Customers push a smooth 8 mm inductive switch into our gripper and must be able to clamp it without denting its thin barrel.

The housing has a seat for it, 10.5 mm in diameter and 7.2 mm deep. Towards the housing's end a step cuts the seat's wall down to 4.7 mm. At the bottom a ledge with a 7 mm opening stops the switch. An M5 set screw with a flat point comes in from one side, square to the seat, 3.2 mm above the ledge. Design what goes between screw and switch. It stays in the seat when the switch is taken out, and it sees coolant mist. Nothing limits its height above the seat, but on the inner side the housing's wall rises 0.75 mm from the seat's edge. Each gripper has two, so plan for 2,000 a year.

A screw straight on the barrel would dent it. A slit sleeve spreads the force round the switch and springs back when the screw is loosened.

It is turned from free-cutting steel, 10.4 mm outside for a loose fit in the seat, and reamed to 8.05 mm. That leaves a wall of about 1.2 mm. To take up the 0.05 mm of play the slit has to close by only π x 0.05 = 0.16 mm, so a 1 mm saw cut through one side is ample. The sleeve goes in with this slit turned away from the screw, whose point would otherwise press the slit's edges into the barrel.

At 7.5 mm long it stands 0.3 mm out of the seat, or 2.8 mm where the wall is cut down, and supports the switch above and below the screw. The upper edge of the bore is chamfered to lead the switch in, and the lower outer edge to enter the seat. Blackening gives some protection against rust.

Only the screw keeps the loose sleeve in its seat. To take the switch out, loosen the screw just until the switch slides: the 0.05 mm of play is 0.05 / 0.8 x 360 = 22 degrees of its turn, in which it still holds the sleeve. Backed off further, it lets the sleeve fall out when the gripper is turned over.

The model, in CadQuery:

```python
"""Sensor sleeve."""

import cadquery as cq

EDGE = 0.3  # broken edges and the mouths of holes
SLEEVE_D = 10.5
SLEEVE_BORE = 8.05
SLEEVE_SLIT = 1
SLEEVE_L = 7.5
SLEEVE_PLAY = 0.1


sleeve = (
    cq.Workplane("XY")
    .circle((SLEEVE_D - SLEEVE_PLAY) / 2)
    .extrude(SLEEVE_L)
    .faces("<Z")
    .edges()
    .chamfer(EDGE)
    .faces(">Z")
    .workplane()
    .cskHole(SLEEVE_BORE, SLEEVE_BORE + 2 * EDGE, 90)
)
slit = cq.Workplane("XY").box(SLEEVE_D, SLEEVE_SLIT, SLEEVE_L, centered=(False, True, False))

result = sleeve.cut(slit)
```
